- Part of the grease case round a wheel's spur gear, on the half behind the axle. It closes the side toward the tyre, keeping grease in and grit out.
- Datum: axle centre, and the tyre's inner face.
- The case's rim is a half ring with radii of 158.1 and 162.1. Its edge ends 3.5 short of the tyre.
- A hub flange of Ø292 turns inside, from the tyre's face to 5 short of it.
- The front half of the case is a separate piece, and both halves come off with the wheel in place.
- The only loads are grease, spray and small stones.
- 240 a year.

Only 3.5 mm lies between the case's edge and a turning tyre. A 2 mm sheet takes most of it and leaves 1.5 of air.

The cover is a flat half ring of S235, laser-cut and welded to the rim. Its outer radius is 162.1, flush with the rim's outside, so the rim's whole edge backs the weld.

Inside, it stops at a radius of 147.25. The hub flange has 146, so a gap of 1.25 runs round it. The flange and the cover lie in the same plane, and grease working slowly out through that gap carries grit away. A rubbing seal here would wear on a surface that is always dirty.

The ends are cut straight on the axle's centre line, so the half case draws off backward past the hub. There are no holes, because the rim carries the screws.

CAD program (CadQuery, mm):

```python
"""Back cover. The origin is on the axle's centre line, at the rim's edge, 3.5 short of the tyre's inner face; +z points to the tyre, and -x lies behind the axle."""

import cadquery as cq

PLATE_BACK = 158
GUARD_T = 4
GUARD_BED = 0.1
COVER_T = 2
COVER_BORE = 294.5


def back_ring(inside, outside):
    """Half a ring behind the axle, by its radii."""
    return (
        cq.Workplane("XY")
        .moveTo(0, outside)
        .threePointArc((-outside, 0), (0, -outside))
        .lineTo(0, -inside)
        .threePointArc((-inside, 0), (0, inside))
        .close()
    )


GUARD_OUT = GUARD_BED + GUARD_T

cover = back_ring(COVER_BORE / 2, PLATE_BACK + GUARD_OUT).extrude(COVER_T)

result = cover
```
